Dies and coils are set down by crane on a steel cart deck, and the deck needs a covering that grips them and spares the paint. This piece covers one end.

From the deck's centre, the steel runs to x ±1,000 and y 1,500, with 70 mm corner radii and a 5 mm bevel round its top edge. The middle covering ends at y 496 and stands 20 mm above the steel. An 8 mm seam must stay open between the two, because battery gas leaves there. M8 threads, 12 mm deep, are ready at x ±960 (y 560, 1,010, 1,455), ±310 (y 560, 1,455), ±800 (y 1,010, 1,370) and ±530 (y 780). Oil drips are common. 120 a year.

Oil points to NBR rubber. At 120 a year a mould 2 m wide would not pay, so the mat is cut from 20 mm sheet, level with the middle covering.

It starts at y 504, which keeps the 8 mm seam, and stops 5 inside the steel's edge, where the bevel begins. That makes 1,990 × 991, with 65 corner radii that follow the deck's.

The sixteen holes are 9 mm, with 90° countersinks opened to 20. A countersunk M8 head is about 18 across, so it sits 1 below the surface and a load rests on rubber, not on screws. A 30 long screw then reaches 11 into the steel.

The part in FreeCAD (millimetres):

```python
"""End mat."""

import math

import FreeCAD as App
import Part
from FreeCAD import Vector

WIDTH = 2000
LENGTH = 3000
SIDE, END = WIDTH / 2, LENGTH / 2
CORNER_R = 70
MAT_T, MAT_STRIP, MAT_SEAM, MAT_SINK = 20, 1000, 8, 20
DECK_BEVEL = 5
END_MAT_SCREWS = [(s * x, y) for s in (-1, 1) for x, y in ((960, 560), (960, 1010), (960, 1455), (310, 560), (310, 1455), (800, 1010), (800, 1370), (530, 780))]
CLEAR = {3: 3.2, 4: 4.5, 5: 5.5, 6: 6.6, 8: 9, 10: 11, 12: 13.5, 14: 16, 16: 17.5, 20: 22, 24: 26}  # ISO 273


def end_strip(start, inset=0):
    """The face of the deck from y = start to its rounded end."""
    side, end = SIDE - inset, END - inset
    r = CORNER_R - inset
    k = r * (1 - math.sqrt(0.5))
    a, b = Vector(-side, start, 0), Vector(side, start, 0)
    c, d = Vector(side, end - r, 0), Vector(side - r, end, 0)
    e, f = Vector(-side + r, end, 0), Vector(-side, end - r, 0)
    edges = [
        Part.LineSegment(a, b).toShape(),
        Part.LineSegment(b, c).toShape(),
        Part.Arc(c, Vector(side - k, end - k, 0), d).toShape(),
        Part.LineSegment(d, e).toShape(),
        Part.Arc(e, Vector(-side + k, end - k, 0), f).toShape(),
        Part.LineSegment(f, a).toShape(),
    ]
    return Part.Face(Part.Wire(edges))


mat = end_strip((MAT_STRIP + MAT_SEAM) / 2, DECK_BEVEL).extrude(Vector(0, 0, MAT_T))
for x, y in END_MAT_SCREWS:
    top = Vector(x, y, MAT_T)
    mat = mat.cut(Part.makeCylinder(CLEAR[8] / 2, MAT_T + 2, Vector(x, y, -1)))
    # 90 degree countersink: as deep as its radius
    mat = mat.cut(Part.makeCone(MAT_SINK / 2, 0, MAT_SINK / 2, top, Vector(0, 0, -1)))

result = mat
Part.show(result)
```
